Please design the housing for two vacuum pumps on the side of a glass lifter. It works in the rain and tilts to upright with the pane, its +Y end up; both can then be turned full circle.

From the middle of its underside, X across and Y along the frame:
- Supports: two steel bars, 25 mm wide, at Y ±92 mm, with M6 threads at X ±39 mm.
- Lid: flat, with two M4 screws at X 0, Y ±93.5 mm, on a foam seal squeezed to 2 mm. The lid's underside is at 114.5 mm.
- Pumps: two, 1.1 kg each, 52 mm wide, 141 mm long and 91 mm high, on four M4 mounts in a 34 × 90 mm rectangle. Their 6 mm hoses leave towards +Y, 79 mm above the mounts' feet.
- A terminal block, 52 × 16 × 16 mm, with M4 threads 32 mm apart; one cable through an M16 gland at the -Y end.

The pumps' exhaust must get out. There is room from X -140 to 61 mm, and for 260 mm in Y. 200 a year.

Two pumps side by side take 107 mm, so the box is 120 mm wide. At 210 mm long its floor covers both bars. It is a tray folded from 1.5 mm DC01: laser cutting and a press brake need no tooling at 200 a year.

The walls end at 112.5 mm, which leaves the 2 mm for the squeezed foam. One tab folds in from each end wall, 26 mm wide, with a hole for an M4 clinch nut. The lid screws therefore need no loose nuts.

Four 6.6 mm holes in the floor take the M6 screws, which go in from above. Ten 4.5 mm holes take the pumps and the terminal block from below.

The +Y wall has two 12 mm grommet holes straight in line with the pumps' ports, so the hoses run out without a bend. A third, between them and lower, takes a breather for the exhaust; it needs a rain cap, since this wall faces up when the pane is tilted upright. The gland's 16.2 mm hole is in the other end. The corners are welded shut against rain, and the box is powder-coated.

CAD program (CadQuery, mm):

```python
"""Pump box."""

import cadquery as cq

SHEET = 1.5  # the box's sheet
SHEET_R = 1.5  # its inside bend radius
CLEAR = {3: 3.4, 4: 4.5, 5: 5.5, 6: 6.6, 8: 9}  # clearance holes, ISO 273
FRAME = 170  # half the centre frame's width
BAR_ROOT = 125
BAR_HOLES = (67, 145)
SIDE_BOX = (120, 210, 116)
BOX_GAP = 1
SIDE_X = FRAME + BOX_GAP + SIDE_BOX[0] / 2
SIDE_BARS = 92
SIDE_TABS = (0,)
TAB_WIDTH, TAB_REACH, TAB_HOLE, TAB_RELIEF = 26, 20, 11.5, 2
GASKET_GAP = 2
CLINCH_HOLES = {4: 5.4, 6: 8.7}
GLAND_HOLE = 16.2
GROMMET_HOLE = 12
BLOCK_SCREWS = 16
PUMP_X, PUMP_FEET, PUMP_PORT = 27.5, [(x, y) for x in (-17, 17) for y in (-35, 55)], (82, 79)
PUMP_GLAND_AT, PUMP_BLOCK_Y, PUMP_VENT_AT = (-24, 83), -72, (0, 45)


def folded_sheet(across, along, height):
    """A floor with two walls bent up from it, at the ends of X."""
    outside = (
        cq.Workplane("XY")
        .box(across, along, height, centered=(True, True, False))
        .edges("|Y and <Z")
        .fillet(SHEET_R + SHEET)
    )
    inside = (
        cq.Workplane("XY", origin=(0, 0, SHEET))
        .box(across - 2 * SHEET, along, height - SHEET, centered=(True, True, False))
        .edges("|Y and <Z")
        .fillet(SHEET_R)
    )
    return outside.cut(inside)


def lid_screws(size, tabs):
    return [(x, side * (size[1] / 2 - TAB_HOLE)) for side in (-1, 1) for x in tabs]


def shifted(places, by):
    return [(x + by[0], y + by[1]) for x, y in places]


BOTH = (-1, 1)
BATTERY_BOX_SCREWS = [(BAR_ROOT + hole - SIDE_X, side * SIDE_BARS) for hole in BAR_HOLES for side in BOTH]
PUMP_BOX_SCREWS = [(-x, y) for x, y in BATTERY_BOX_SCREWS]
PUMP_FLOOR = [at for side in BOTH for at in shifted(PUMP_FEET, (side * PUMP_X, 0))] + [(side * BLOCK_SCREWS, PUMP_BLOCK_Y) for side in BOTH]
PUMP_GLANDS = [PUMP_GLAND_AT]
PUMP_GROMMETS = [(side * PUMP_X, SHEET + PUMP_PORT[1]) for side in BOTH]
PUMP_VENTS = [PUMP_VENT_AT]

size = SIDE_BOX
tabs = SIDE_TABS
floor_holes = [(CLEAR[6], PUMP_BOX_SCREWS), (CLEAR[4], PUMP_FLOOR)]

# Its corners and all reliefs are welded shut and ground flush before coating; the beads aren't drawn
x, y, top, mid, bend = size[0] / 2, size[1] / 2, size[2] - SHEET - GASKET_GAP, SHEET / 2, SHEET + SHEET_R
box = folded_sheet(2 * x, 2 * (y - bend), top).union(
    folded_sheet(2 * y, 2 * (x - bend), top).rotate((0, 0, 0), (0, 0, 1), 90)
)

# the walls close the corners above the reliefs
above = cq.Workplane("XY", origin=(0, 0, bend + TAB_RELIEF))
wall_height = top - bend - TAB_RELIEF
box = box.union(
    above.rarray(2 * (x - mid), 1, 2, 1).box(SHEET, 2 * y, wall_height, centered=(True, True, False))
).union(
    above.rarray(1, 2 * (y - mid), 1, 2).box(2 * (x - SHEET - 0.2), SHEET, wall_height, centered=(True, True, False))
)

tab_foot = top - 4 * bend
for at in tabs:
    relief = (
        cq.Workplane("XY", origin=(at, 0, top - bend - TAB_RELIEF))
        .rarray(1, 2 * y, 1, 2)
        .box(TAB_WIDTH + 2 * TAB_RELIEF, 2 * bend, bend + TAB_RELIEF, centered=(True, True, False))
    )
    tab = (
        cq.Workplane("XY", origin=(at, y - TAB_REACH, tab_foot))
        .box(TAB_WIDTH, TAB_REACH, top - tab_foot, centered=(True, False, False))
        .edges("|X and >Y and >Z")
        .fillet(bend)
    )
    under = (
        cq.Workplane("XY", origin=(at, y - TAB_REACH, tab_foot))
        .box(TAB_WIDTH, TAB_REACH - SHEET, top - tab_foot - SHEET, centered=(True, False, False))
        .edges("|X and >Y and >Z")
        .fillet(SHEET_R)
    )
    tab = tab.cut(under)
    box = box.cut(relief).union(tab).union(tab.mirror("XZ"))

box = box.cut(
    cq.Workplane("XY", origin=(0, 0, top))
    .pushPoints(lid_screws(size, tabs))
    .circle(CLINCH_HOLES[4] / 2)
    .extrude(-SHEET)
)
for d, places in floor_holes:
    box = box.cut(cq.Workplane("XY").pushPoints(places).circle(d / 2).extrude(SHEET))

# front wall, then back wall
box = box.cut(
    cq.Workplane("XZ", origin=(0, -y, 0)).pushPoints(PUMP_GLANDS).circle(GLAND_HOLE / 2).extrude(-SHEET)
)
box = box.cut(
    cq.Workplane("XZ", origin=(0, y, 0))
    .pushPoints(PUMP_GROMMETS + PUMP_VENTS)
    .circle(GROMMET_HOLE / 2)
    .extrude(SHEET)
)

result = box
```
